The neutral of a 480Y/277 V, 1,200 A metering cabinet runs straight from the line cables' lug to the load cables' lug, and this part carries it, one to a cabinet and 400 a year. From its centre, each aluminium lug, 124 mm wide, covers it from 55 to 163 mm and takes four M12 bolts, 22.2 mm to each side at 106 and 150.45 mm; insulating rails 60 mm wide cross behind it at 199 mm, with M8 screws 22 mm to each side entering 9 mm; a removable bonding strap 50 mm wide crosses the centre on a press-in M12 stud with 12.9 mm ribs; and the meter needs an M5 screw terminal. The next phase's copper starts 92 mm from the centreline and needs 50 mm of rail surface between, the cabinet hangs outdoors, and a fault can push each end sideways with 3 kN.

No transformer sits in the neutral, so one unbroken bar joins the two lugs and there is no joint between them to heat or loosen. It is copper flat, sawn, then drilled and tapped in a jig. Tin keeps bare copper off the aluminium lugs, where damp would start corrosion.

The bar is 80 × 10 mm. Its edge is 52 mm from the next phase's copper; anything wider than 84 mm would break the 50 mm limit. At 1,200 A it carries 1.5 A/mm², and at most 1,200 / ((80 − 2 × 14.3) × 10) = 2.3 across a pair of lug holes.

The 10 mm thickness holds the rail screws' 9 mm of thread, so they need no nuts. The length, 420 mm, ends 11 mm past those screws.

The strap's stud presses into a 12.5 mm hole at the centre. The M5 terminal is 40 mm from it, midway between the strap's edge at 25 mm and the lug at 55.

The model, in build123d:

```python
"""Neutral bar."""

from build123d import *

PAD_T = 10
PAD_TO = 210
NEUTRAL_W = 80
NEMA_PITCH = 44.45
NEMA_HOLE = 14.3
KNURL_HOLE = 12.5
NEUTRAL_TAP = (0, 40)
VOLT_M = 5
RAIL_AT = 199
RAIL_M = 8
NEUTRAL_MOUNTS = [(-22, RAIL_AT), (22, RAIL_AT)]
LUG_AT = 106
LUG = dict(width=124, toe=57, heel=15, end=51, tang=12, height=74, ports=4, port=27, port_z=40, port_pitch=30, screw=20, screw_l=40,
           hole=NEMA_HOLE, bolts=[(s * NEMA_PITCH / 2, y) for y in (0, -NEMA_PITCH) for s in (-1, 1)])
LUG_HOLES = [(x, LUG_AT - y) for x, y in LUG["bolts"]]
DOWN = (Align.CENTER, Align.CENTER, Align.MAX)


def both_ends(points):
    """Points at the line end of a pole, then their mirror images at the load end."""
    return [(x, s * y) for s in (1, -1) for x, y in points]


with BuildPart() as bar:
    Box(NEUTRAL_W, 2 * PAD_TO, PAD_T, align=DOWN)
    Hole(KNURL_HOLE / 2)
    for points, d in ((both_ends(LUG_HOLES), NEMA_HOLE), (both_ends(NEUTRAL_MOUNTS), RAIL_M), ([NEUTRAL_TAP], VOLT_M)):
        with Locations(*points):
            Hole(d / 2)

result = bar.part
```
